A wire feeder of up to 15 kg, in a thin sheet case 330 × 200 mm, stands on a robot's elbow, and this plate stiffens its floor. With the datum at the centre of the elbow's four M8 threads, which lie on 135 × 80 mm (x forward, y sideways), the elbow's pad reaches from x = −101.5 to 140.5 and y = ±52, and the case from x = −190.5 to 139.5 and y = ±100. A 2 mm insulating sheet lies between pad and plate, each M8 screw wears an insulating bush of 11.8 mm, leads pass in a 20 mm hole at (−31.5, −28), a sill is held by M5 screws from above at (−153.5, −72) and (96.5, −72), and an angle in the case by M4 screws from below at (−167.5, 76) and (−167.5, −32); 300 plates a year.

The case overhangs the elbow's pad by 89 mm at the back, and its thin floor can't carry the feeder there. A flat 8 mm plate of 5052-H32 does. Even with all 15 kg on the rear edge, 123 mm behind the screws, the moment is 18 N m. Across 184 mm less two 12 mm holes that gives 11 MPa.

The plate is 316 × 184 mm with 10 mm corners, so it stays inside the case's outline. Being flat, it needs only laser cutting, then drilling, tapping and a powder coat. The M5 threads and the 12 mm holes are plugged for the coat, which would clog the threads and take up to 0.2 mm off a hole.

The four 12 mm holes leave 0.2 mm for the insulating bushes, so the M8 screws never touch the plate. The sill's two M5 threads are cut in the plate itself, where 8 mm gives enough thread. The angle's M4 screws pass through 4.5 mm holes behind the pad, where their heads hang free.

CAD program (OpenSCAD, mm):

```openscad
// Feeder plate. The centre of the four M8 screws is at x = 97.5, y = 0 here; the underside is z = 0.

$fn = 96;

CLEAR_M4 = 4.5;
SHEET = 2;
FEEDER_PLATE_T = 8;
FEEDER_SCREWS = [for (x = [30, 165], y = [-40, 40]) [x, y]];
FEEDER_LEADS = [66, -28];
LEAD_HOLE = 20;
FEEDER_REAR = -93;
FEEDER_FRONT = 237;
FEEDER_W = 200;
BUSH_D = 12;
HINGE_X = [-56, 194];
SILL_SCREWS = [for (x = HINGE_X) [x, -72]];
ANGLE_Y = 22;
ANGLE = [FEEDER_REAR + SHEET, ANGLE_Y];
ANGLE_FEET = [[21, -54], [21, 54]];
ANGLE_FLOOR_SCREWS = [for (p = ANGLE_FEET) ANGLE + p];

length = FEEDER_FRONT - FEEDER_REAR - 14;


module rounded(length, width, radius) {
    offset(r = radius)
        square([length - 2 * radius, width - 2 * radius], center = true);
}


module holes(points, d) {
    for (p = points)
        translate(p)
            circle(d = d);
}


linear_extrude(height = FEEDER_PLATE_T)
    difference() {
        translate([FEEDER_REAR + length / 2, 0])
            rounded(length, FEEDER_W - 16, 10);
        holes([FEEDER_LEADS], LEAD_HOLE);
        holes(FEEDER_SCREWS, BUSH_D);
        holes(SILL_SCREWS, 5);
        holes(ANGLE_FLOOR_SCREWS, CLEAR_M4);
    }
```
